A robot's wheel axle needs its outer support in the wall of a rail. From the rail's outer face, with z pointing to the wheel:

- the wall is aluminium, 3.175 mm thick, with a 17.5 mm hole; behind it the rail is hollow, and free to z = -20;
- the axle's journal is 12.55 mm across and hard anodised;
- the wheel's inner face turns at z = 6.05;
- screw heads lie around the hole, clear of a 32 mm circle.

The wheel's load of 43 N acts at z = 25.1, and a ball bearing holds the axle's other end at z = -36.4. Top speed is 345 rpm, in matches of a few minutes, indoors, with some dust. Bumps triple the load. The support is greased at assembly and must stay put without screws. A kit has four, so 4,000 a year, and cost matters more than long life.

With a light load and short runs, a plain acetal bush will do. At 4,000 a year it is turned from rod, with seat and bore in one chucking so that they share an axis.

The wall is only 3.2 mm thick, and a bush that short would cock under the overhung wheel. I let the bore run on both sides of the wall, 16 mm in all, from z = 5.45 to -10.55. Its middle is at -2.55, so it carries 43 x 61.5 / 33.85 = 78 N. That is 0.38 MPa, and at 0.23 m/s the product is 0.087 MPa m/s, just under the 0.1 or so that acetal takes dry.

The bore is 12.7 mm, 0.15 over the journal. The seat is 17.57 mm for a press fit and 3.5 mm long; behind it the tail drops to 17.3 mm and enters freely. A 21 mm flange stops it at the rail and ends 0.6 mm short of the wheel.

The model, in build123d:

```python
"""Rail bush. z = 0 lies on the rail's outer face. It is pressed into the port, and its bore reaches to both sides of that wall, so the load doesn't cock it."""

from build123d import *

INCH = 25.4
GRID = INCH / 2
LEAD_IN = 0.4
RAIL = INCH
RAIL_PORT = 17.5
TUBE_HOLES = 24
TUBE_L = TUBE_HOLES * GRID
RAIL_X = (TUBE_L - RAIL) / 2
RAIL_BUSH_BORE, RAIL_BUSH_L, RAIL_BUSH_FLANGE_D = INCH / 2, 16.0, 21.0
RAIL_BUSH_SEAT_D, RAIL_BUSH_SEAT_L, RAIL_BUSH_TAIL_D, RAIL_BUSH_GAP = RAIL_PORT + 0.07, 3.5, RAIL_PORT - 0.2, 0.6
WHEEL_X, WHEEL_W = 177.5, 1.5 * INCH
RAIL_BUSH_TOP = WHEEL_X - WHEEL_W / 2 - RAIL_BUSH_GAP - RAIL_X - RAIL / 2


def section(*points):
    """Half section (radius, z), for a revolve about Z."""
    with BuildSketch(Plane.XZ) as half:
        Polygon(*points, align=None)
    return half.sketch


def rail_bush_skin():
    """Radius and height of the bush's outside, from the tail to the flange."""
    tail, seat, flange, end = RAIL_BUSH_TAIL_D / 2, RAIL_BUSH_SEAT_D / 2, RAIL_BUSH_FLANGE_D / 2, RAIL_BUSH_TOP - RAIL_BUSH_L
    return [(tail - LEAD_IN, end), (tail, end + LEAD_IN), (tail, -RAIL_BUSH_SEAT_L - LEAD_IN), (seat, -RAIL_BUSH_SEAT_L), (seat, 0),
            (flange, 0), (flange, RAIL_BUSH_TOP)]


bore, end = RAIL_BUSH_BORE / 2, RAIL_BUSH_TOP - RAIL_BUSH_L
with BuildPart() as bush:
    revolve(section(*rail_bush_skin(), (bore, RAIL_BUSH_TOP), (bore, end + LEAD_IN), (bore + LEAD_IN, end)), Axis.Z)

result = bush.part
```
